This beam spans a soldering machine's bridge and guides its head. Datum: mid-length, mid-height, front face of the wall behind the belt; x right, y up, z forward. End blocks close it at x ±355, reaching y ±47.5 and z −52 to 45, with M5 screws at (y, z) = (±40.5, 11) and (40.5, −23), and 4 mm dowels at (±27, 14). Two 15 mm wide rails, 700 long, lie parallel at y ±27, z 18, with M3 screws every 40 mm. Between them a belt runs at y 4.5 from a pulley, 24 mm across, at x 321.5 to an idler on an M5 screw at x −349. The pulley's 57 mm motor sits behind the wall, on a 58 mm square plate held by M5 screws 24 mm either side of the shaft. Eight leads enter at the left end and leave upward at x −86, z −19. M3 screws hold a motor cover on the back at x 270, y ±20, the leads' drag chain on top at x −50, z −33.5 and −4.5, and a cap on top at x 328 and 348, z 28. Uprights stand under the ends, from x ±345 outward. The head weighs 167 N and tips the beam by 25 N m; sag must stay below 0.05 mm. Make 300 yearly.

Rails, belt and leads all run lengthwise, so one extruded section can serve them all. I use 6063-T6, sawn to 710 mm and milled on three sides.

The section is a closed box with 3.5 mm outer walls, which resists the tipping head. Two 70 × 3.5 mm flanges alone give 1.03 × 10⁶ mm⁴, and a sag of 167 × 710³ / (48 × 69,000 × 1.03 × 10⁶) = 0.02 mm. The hollow is the cable duct, with an opening in the top for the leads.

The rails sit on pads either side of a 36 mm groove for the belt. The wall behind pads and groove is 8 mm thick, to hold the rail and idler threads. The pads are extruded 2 mm high. Both seats are then milled in one holding, which makes them parallel and leaves a shoulder along each rail's outer edge.

A slot in the wall lets the pulley move for belt tension, and an opening in the back admits the motor. Threads and dowel holes in the ends locate the end blocks.

CAD program (build123d, mm):

```python
"""Beam."""

import math
from functools import cache
from build123d import *

X, Y, Z = Vector(1, 0, 0), Vector(0, 1, 0), Vector(0, 0, 1)
CUT = Mode.SUBTRACT
HANDS = {"left": -1, "right": 1}


def grid(xs, ys, zs):
    """Every point that the given values make; each may be one number or several."""
    xs, ys, zs = (v if isinstance(v, (list, tuple)) else [v] for v in (xs, ys, zs))
    return [Vector(x, y, z) for x in xs for y in ys for z in zs]


def both(half, middle=0):
    return [middle - half, middle + half]


def row(count, pitch, middle=0):
    return [middle + (i - (count - 1) / 2) * pitch for i in range(count)]


def moved(points, by):
    return [Vector(p) + Vector(by) for p in points]


PITCH = {3: 0.5, 4: 0.7, 5: 0.8, 6: 1.0, 8: 1.25}
TAP_DRILL = {3: 2.5, 4: 3.3, 5: 4.2, 6: 5.0, 8: 6.8}
DOWELS = {"stop": (3, 12), "flag": (3, 24), "small": (4, 10), "axle": (5, 10), "large": (6, 16)}  # ISO 8734: diameter, length
DOWEL_FIT = 0.02  # a dowel's holes are reamed so much under size where it is pressed in, and over size where it slides in
WIDTH = 750
DEPTH = 635
UPRIGHT_D = 100
WALL = 8
TEETH = 20
BELT_PITCH = 3
FEED_PER_TURN = TEETH * BELT_PITCH
FLANGE_D = 24
MOTOR_PLATE = 58
TENSION = 3
TENSION_SLOT = 5.5
PLATE_SCREWS = grid(both(24), 0, 0)  # one between the belt's two strands, one beyond the pulley
BELT_LENGTHS = {"X": 1401, "Y": 1002, "Z": 564}  # endless
BELT_SPANS = {axis: (length - FEED_PER_TURN) / 2 for axis, length in BELT_LENGTHS.items()}
GUIDES = {
    "HGR15": dict(w=15, h=15, pitch=60, m=4, hole=4.5, seat=9.7, block=(34, 61.4, 28), lift=4.3, holes=(26, 26), deep=5),
    "MGN15": dict(w=15, h=10, pitch=40, m=3, hole=3.5, seat=5.5, block=(32, 42, 16), lift=4, holes=(20, 25), deep=4),
    "MGN9": dict(w=9, h=6.5, pitch=20, m=3, hole=3.5, seat=3, block=(20, 28.9, 10), lift=2, holes=(10, 15), deep=3),
}
SEAT_STOCK = 2


def rail_holes(kind, length):
    return row(round(length / GUIDES[kind]["pitch"] - 0.1), GUIDES[kind]["pitch"])


BEAM_H = 95
FRONT_T = 3
END_T = 20
UPRIGHT_Y = DEPTH - UPRIGHT_D
TRUNK_Y = 602
BEAM_L = WIDTH - 2 * END_T
X_WALL_Y = 583
BEAM_FRONT, BEAM_BACK = X_WALL_Y - UPRIGHT_Y - FRONT_T, X_WALL_Y - DEPTH
BEAM_WALL, BEAM_SILL, GROOVE_HALF, GROOVE_WALL, PAD_Z = 3.5, 31, 18, 5, 18
BEAM_SCREWS = [Vector(0, 40.5, 11), Vector(0, -40.5, 11), Vector(0, 40.5, -23)]
X_RAIL_L, X_RAILS = 700, both(27)
BEAM_DOWELS = grid(0, X_RAILS, PAD_Z - WALL / 2)
X_BELT = 4.5
X_MOTOR = 321.5
X_IDLER = X_MOTOR - BELT_SPANS["X"]
APRON_H, APRON_T, APRON_HALF = 11, 3, 340  # the lip under the beam, between the uprights
CAP_T = 5
CAP_D = 40  # the cap ends in front of the drag chain's lane
CAP_SCREWS = grid(both(10, -37), 0, CAP_T)  # from the middle of the cap's right edge
HOOD_X = (285, 355)
HOOD_SCREWS = grid((HOOD_X[0] - 15, HOOD_X[1] + 15), both(20), BEAM_BACK)
EXIT_X = -86
EXIT_SIZE = (34, 25)
CHAIN_FIXED_X = -60
CHAIN_SCREWS = grid(10, both(14.5), 0)


def block(xs, ys, zs, mode=Mode.ADD):
    """A box between its faces."""
    with Locations((min(xs), min(ys), min(zs))):
        Box(abs(xs[1] - xs[0]), abs(ys[1] - ys[0]), abs(zs[1] - zs[0]), align=Align.MIN, mode=mode)


def facing(points, way):
    """A place at each point, whose -z runs along way."""
    return [Plane(origin=p, z_dir=-Vector(way)).location for p in points]


def rounds(points, way, d, length, mode=Mode.ADD):
    """A cylinder from each point along way."""
    with Locations(*facing(points, way)):
        Cylinder(d / 2, length, align=(Align.CENTER, Align.CENTER, Align.MAX), mode=mode)


def outline(corners, plane=Plane.XY):
    """A closed sketch through corners (u, v) or (u, v, radius)."""
    with BuildSketch(plane) as sketch:
        Polygon(*[c[:2] for c in corners], align=None)
        for radius in sorted({c[2] for c in corners if len(c) > 2}):
            at = [c[:2] for c in corners if c[2:] == (radius,)]
            fillet([v for v in sketch.vertices() if any(math.dist((v.X, v.Y), c) < 1e-4 for c in at)], radius)
    return sketch.sketch


def oblong(us, vs, radius):
    return [(us[0], vs[0], radius), (us[1], vs[0], radius), (us[1], vs[1], radius), (us[0], vs[1], radius)]


def symmetric(half):
    """The corners of the right half, followed by their mirror images."""
    return half + [(-c[0], *c[1:]) for c in reversed(half)]


def prism(corners, along, span, mode=Mode.ADD):
    """An outline extruded over span: along X it is drawn as (y, z), along Y as (x, z), along Z as (x, y)."""
    plane = Plane.YZ if along == X else Plane.XZ if along == Y else Plane.XY
    extrude(outline(corners, Plane(along * span[0], plane.x_dir, plane.z_dir)), abs(span[1] - span[0]), along * (span[1] - span[0]), mode=mode)


def turned(corners, mode=Mode.ADD):
    """An outline of (radius, z), revolved about z."""
    revolve(outline(corners, Plane.XZ), Axis.Z, mode=mode)


@cache
def stepped(steps):
    with BuildPart() as tool:
        turned([(0, 0), *[(d / 2, -depth) for d, depth in steps], *([(0, -steps[-1][1])] if steps[-1][0] else [])])
    return tool.part


def holes(points, way, *steps):
    """Holes whose wall runs through steps of (diameter, depth)."""
    tool = stepped(steps)
    with Locations(*facing(points, way)):
        add(tool, mode=CUT)


def drill(points, way, d, depth):
    rounds(points, way, d, depth, CUT)


def tap_through(points, way, m, depth):
    drill(points, way, m, depth)


def tap(points, way, m, grip):
    """Blind threads for screws that go grip deep, with the tap drill's run-on and point."""
    thread = math.ceil(2 * (grip + 1.5 * PITCH[m])) / 2
    core, pilot = TAP_DRILL[m], thread + 2 * PITCH[m]
    holes(points, way, (m, 0), (m, thread), (core, thread), (core, pilot), (0, pilot + 0.3 * core))


def tight(kind):
    return DOWELS[kind][0] - DOWEL_FIT


def ream(points, way, d, grip):
    """Blind holes for dowels that go grip deep."""
    holes(points, way, (d, 0), (d, grip + 1), (0, grip + 1 + 0.3 * d))


def slots(points, way, along, width, travel, depth):
    """Round-ended slots whose ends' centres lie travel apart."""
    with BuildSketch(*[Plane(p, Vector(along), Vector(way)) for p in points]) as sketch:
        SlotCenterToCenter(travel, width)
    extrude(sketch.sketch, depth, way, mode=CUT)


def within(frame, points):
    """Points of a frame, as seen from outside it."""
    return [frame.from_local_coords(Vector(p)) for p in points]


def drive_holes(frame, belt, motor, idler):
    """What a belt drive needs in its wall: slots for the pulley and the motor plate's screws, and the idler's thread."""
    slots(within(frame, [(motor, belt, 0)]), -frame.z_dir, frame.x_dir, FLANGE_D + 1.5, TENSION, WALL)
    slots(within(frame, moved(PLATE_SCREWS, (motor, belt, 0))), -frame.z_dir, frame.x_dir, TENSION_SLOT, TENSION, WALL)
    tap_through(within(frame, [(idler, belt, 0)]), -frame.z_dir, 5, WALL)


DOWEL_GRIP = DOWELS["small"][1] / 2


def beam_section():
    """Its outline and its hollow as extruded, as (y, z): rail pads and a belt groove in front, a cable duct behind."""
    pad = PAD_Z + SEAT_STOCK
    top, inner, back, wall = BEAM_H / 2, BEAM_H / 2 - BEAM_WALL, BEAM_BACK + BEAM_WALL, GROOVE_HALF + GROOVE_WALL
    front, rear, boss = BEAM_SCREWS[0].Z - 6, BEAM_SCREWS[2].Z, BEAM_SCREWS[0].Y - 5.5
    shape = [(top, BEAM_BACK, 1.5), (top, BEAM_FRONT, 0.5), (inner, BEAM_FRONT, 0.5), (inner, pad, 1), (GROOVE_HALF, pad, 0.5), (GROOVE_HALF, 0, 0.5),
             (-GROOVE_HALF, 0, 0.5), (-GROOVE_HALF, pad, 0.5), (-inner, pad, 1), (-inner, BEAM_SILL, 0.5), (-top - APRON_H, BEAM_SILL, 0.5),
             (-top - APRON_H, BEAM_SILL - APRON_T, 0.5), (-top, BEAM_SILL - APRON_T, 0.5), (-top, BEAM_BACK, 1.5)]
    behind_pad = [(inner, front, 1), (boss, front, 1), (boss, PAD_Z - WALL, 1), (wall, PAD_Z - WALL, 1), (wall, -WALL, 2)]
    hollow = [(inner, back, 2), (inner, rear - 6, 1), (boss, rear - 6, 2), (boss, rear + 6, 2), (inner, rear + 6, 1), *symmetric(behind_pad), (-inner, back, 2)]
    return shape, [hollow]


X_RAIL_HOLES = grid(rail_holes("MGN15", X_RAIL_L), X_RAILS, PAD_Z)
TRUNK_Z = X_WALL_Y - TRUNK_Y

shape, (hollow,) = beam_section()
top = BEAM_H / 2
with BuildPart() as beam:
    prism(shape, X, both(BEAM_L / 2))
    prism(hollow, X, both(BEAM_L / 2), CUT)
    block(both(BEAM_L / 2), both(X_RAILS[1] + GUIDES["MGN15"]["w"] / 2), (PAD_Z, PAD_Z + SEAT_STOCK), CUT)
    tap_through(X_RAIL_HOLES, -Z, 3, WALL)
    drive_holes(Plane.XY, X_BELT, X_MOTOR, X_IDLER)
    prism(oblong((X_MOTOR - MOTOR_PLATE / 2 - 2, WIDTH / 2), (-39, X_BELT + MOTOR_PLATE / 2 + 1), 4.5), Z, (BEAM_BACK, BEAM_BACK + BEAM_WALL), CUT)
    tap_through(HOOD_SCREWS[:2], Z, 3, BEAM_WALL)
    prism(oblong(both(EXIT_SIZE[0] / 2, EXIT_X), both(EXIT_SIZE[1] / 2, TRUNK_Z), 4.5), Y, (top, top - 13), CUT)
    tap_through([(CHAIN_FIXED_X + p.X, top, TRUNK_Z + p.Y) for p in CHAIN_SCREWS], -Y, 3, BEAM_WALL)
    tap_through([(WIDTH / 2 + p.X, top, X_WALL_Y - UPRIGHT_Y - CAP_D / 2 - p.Y) for p in CAP_SCREWS], -Y, 3, BEAM_WALL)
    for hand in HANDS.values():
        prism(oblong((hand * APRON_HALF, hand * WIDTH / 2), (-top, -top - 2 * APRON_H), 4.5), Z, (PAD_Z, BEAM_SILL), CUT)
        tap(moved(BEAM_SCREWS, X * hand * BEAM_L / 2), -hand * X, 5, 10.5)
        ream(moved(BEAM_DOWELS, X * hand * BEAM_L / 2), -hand * X, tight("small"), DOWEL_GRIP)

result = beam.part
```
